- Base plate of a small two-wheeled robot. Datum: middle of the rear edge, y forward; sizes in mm.
- Tyres: 65 across, 26 wide, mid-planes at x ±50, axle at y 104.5, 11.25 below the underside.
- Gearboxes bear on the underside, held by tabs 3 x 12 at x ±11.5 and ±33.3, y 84, with wider heads on top. Their upper M3 nuts, 5.5 across flats, have centres 2.5 below the underside at x ±8.8 and must not turn.
- Castor spacers below (±20, 19); screw heads 6 x 0.8 lie under a flat battery holder, 57.6 wide, y 4.5 to 66.5, with M3 screws at (0, 13) and (0, 43).
- M3 spacers above (0, 85.5), (±33, 4.5), (±20, 156), to a plate 174 x 110 with a nose radius of 73, 79 wide at the rear edge and widening straight to 110 at y 29; edges line up.
- Encoder discs 26 x 3 at x ±6 on the axle.
- Motor leads rise near (0, 70).
- Carries 0.72 kg; indoors. 10,000 a year, hole pattern revised yearly.

The plate is flat and its pattern changes yearly, so it is laser-cut from 3 mm acrylic, with no tool to alter.

The wheels set the outline. A waist 70 mm wide leaves 2 mm beside each tyre. Inner tabs drop through slots of 3.4 x 12.4 mm; the outer tabs' slots reach the waist's edge, so they are left open to the wheel. Windows 5.8 mm wide give each encoder disc 1.4 mm a side.

A router then sinks two pairs of flat spots, 6.5 mm across. The pair on top is 1 mm deep and puts the castor's 0.8 mm screw heads below the holder. They are flat because a countersunk head would wedge the acrylic apart. The pair below is 0.4 mm deep: each nut's flat stands 0.25 mm above the underside and clears by 0.15 mm, but its corner cannot pass, so the nut holds itself.

The part in build123d (millimetres):

```python
"""Lower deck. Carries motors, castor and holder; the wheels rise through the recesses at its waist."""

import math
from build123d import *

AXLE_Y = 104.5
SHEET = 3
CASTOR_Y, CASTOR_HOLES = 19, 40
MOTOR_X = 22.4  # mid-plane of each gearbox
DECK_L, DECK_W, NOSE_R = 174, 110, 73
REAR_W, CLIP_Y = 79, 29
NOSE_CENTRE = DECK_L - NOSE_R
NOSE_Y = NOSE_CENTRE + math.sqrt(NOSE_R**2 - (DECK_W / 2) ** 2)  # where the arch meets the sides
SLOT = 3.2  # holes and slots for M3
LONG_SLOT = 13.2
TEE_ANGLES, TEE_INNER, TEE_OUTER, TEE_BAR = (0, 20, 42), 58.5, 68, 12.4  # sensor slots, about the arch's centre
REAR_POST, MIDDLE_POST = (33, 4.5), (0, 85.5)
LOWER_CORNER = 1
WAIST_W, RECESS_Y, RECESS_CHAMFER = 70, (64, 144), 5
REAR_NOTCH = (8.6, 2.5)
DISC_WINDOW, DISC_X = (5.8, 24), 6
LEAD_WINDOW, LEAD_WINDOW_Y = (8, 6.5), 70
SECOND_TABS_Y = 56  # a second set of tab slots
NOSE_BORE, NOSE_BORE_Y = 7.5, 149.3
KEEL_SLOT, KEEL_SLOT_Y = 22.5, 129.5
SLANT_SLOTS = ((20, 124.5, 23, 45), (14.5, 151.5, LONG_SLOT, -45), (14.3, 37, LONG_SLOT, 45))  # x, y, length, angle
LOWER_HOLES = ((29.5, 29.5), (8, CASTOR_Y), (0, 63.5))
SPOT_D, CASTOR_SINK = 6.5, 1
NUT_POCKET_X, NUT_POCKET = 7.4, 0.4  # spot faces in the underside: each clears an upper motor nut's flat by 0.15 and keeps it from turning
TAB_W = 12
TAB_PLAY = 0.4
BOX_T = 18.8
BOLT_X = -20.5
CELL_PITCH = 15
HOLDER_Y = 35.5
BAYS = [(k - 1.5) * CELL_PITCH for k in range(4)]
HOLDER_SCREWS = (BAYS[0], BAYS[2])
TAB_Y = AXLE_Y + BOLT_X
TAB_XS = (MOTOR_X - (BOX_T + SHEET) / 2, MOTOR_X + (BOX_T + SHEET) / 2)
CASTOR_POSTS = [(side * CASTOR_HOLES / 2, CASTOR_Y) for side in (-1, 1)]
NUT_POCKETS = [(side * NUT_POCKET_X, TAB_Y) for side in (-1, 1)]
UP = (Align.CENTER, Align.CENTER, Align.MIN)
DOWN = (Align.CENTER, Align.CENTER, Align.MAX)


def slot_path(points):
    """A round-ended slot along straight moves."""
    with BuildSketch(mode=Mode.PRIVATE) as slot:
        for a, b in zip(points, points[1:]):
            with Locations(((a[0] + b[0]) / 2, (a[1] + b[1]) / 2)):
                SlotCenterToCenter(math.dist(a, b), SLOT, rotation=math.degrees(math.atan2(b[1] - a[1], b[0] - a[0])))
    return slot.sketch


def deck_outline(half):
    """The arch, and the corners of the right side from the rear edge forward, mirrored."""
    with BuildSketch(mode=Mode.PRIVATE) as outline:
        with BuildLine():
            Polyline(*[(-x, y) for x, y in reversed(half)], *half)
            ThreePointArc(half[-1], (0, DECK_L), (-half[-1][0], half[-1][1]))
        make_face()
    return outline.sketch


side, waist, step = DECK_W / 2, WAIST_W / 2, RECESS_CHAMFER
rear, front = RECESS_Y
half = [(REAR_W / 2, 0), (side, CLIP_Y), (side, rear), (waist + step, rear), (waist, rear + step), (waist, front - step),
        (waist + step, front - step), (waist + 2 * step, front), (side, front), (side, NOSE_Y)]
with BuildSketch() as tee:
    add(slot_path([(0, TEE_INNER), (0, TEE_OUTER)]))
    with Locations((0, TEE_OUTER)):
        SlotOverall(TEE_BAR, SLOT)
with BuildSketch() as openings:
    with Locations(*[Location((0, NOSE_CENTRE), -angle) for angle in TEE_ANGLES]):
        add(tee.sketch)
    for x, y, length, angle in SLANT_SLOTS:
        with Locations((x, y)):
            SlotOverall(length, SLOT, rotation=angle)
    with Locations(*[(x, y) for x in TAB_XS for y in (TAB_Y, SECOND_TABS_Y)]):
        Rectangle(SHEET + TAB_PLAY, TAB_W + TAB_PLAY)
    with Locations((waist, TAB_Y)):  # the outer tab's slot is open to the wheel
        Rectangle(SHEET, TAB_W + TAB_PLAY)
    with Locations((DISC_X, AXLE_Y)):
        RectangleRounded(*DISC_WINDOW, SHEET / 2)
    with Locations(REAR_POST, MIDDLE_POST, CASTOR_POSTS[1], *LOWER_HOLES, *[(0, HOLDER_Y + y) for y in HOLDER_SCREWS]):
        Circle(SLOT / 2)
    mirror(about=Plane.YZ)
    with Locations((0, KEEL_SLOT_Y)):
        SlotOverall(KEEL_SLOT, SLOT, rotation=90)
    with Locations((0, NOSE_BORE_Y)):
        Circle(NOSE_BORE / 2)
    with Locations((0, LEAD_WINDOW_Y)):
        Rectangle(*LEAD_WINDOW)
    Rectangle(REAR_NOTCH[0], 2 * REAR_NOTCH[1])
with BuildPart() as deck:
    with BuildSketch() as plan:
        add(deck_outline(half))
        fillet(plan.vertices(), LOWER_CORNER)
        add(openings.sketch, mode=Mode.SUBTRACT)
    extrude(amount=SHEET)
    with Locations(*[(x, y, SHEET) for x, y in CASTOR_POSTS]):
        Cylinder(SPOT_D / 2, CASTOR_SINK, align=DOWN, mode=Mode.SUBTRACT)
    with Locations(*NUT_POCKETS):
        Cylinder(SPOT_D / 2, NUT_POCKET, align=UP, mode=Mode.SUBTRACT)

result = deck.part
```
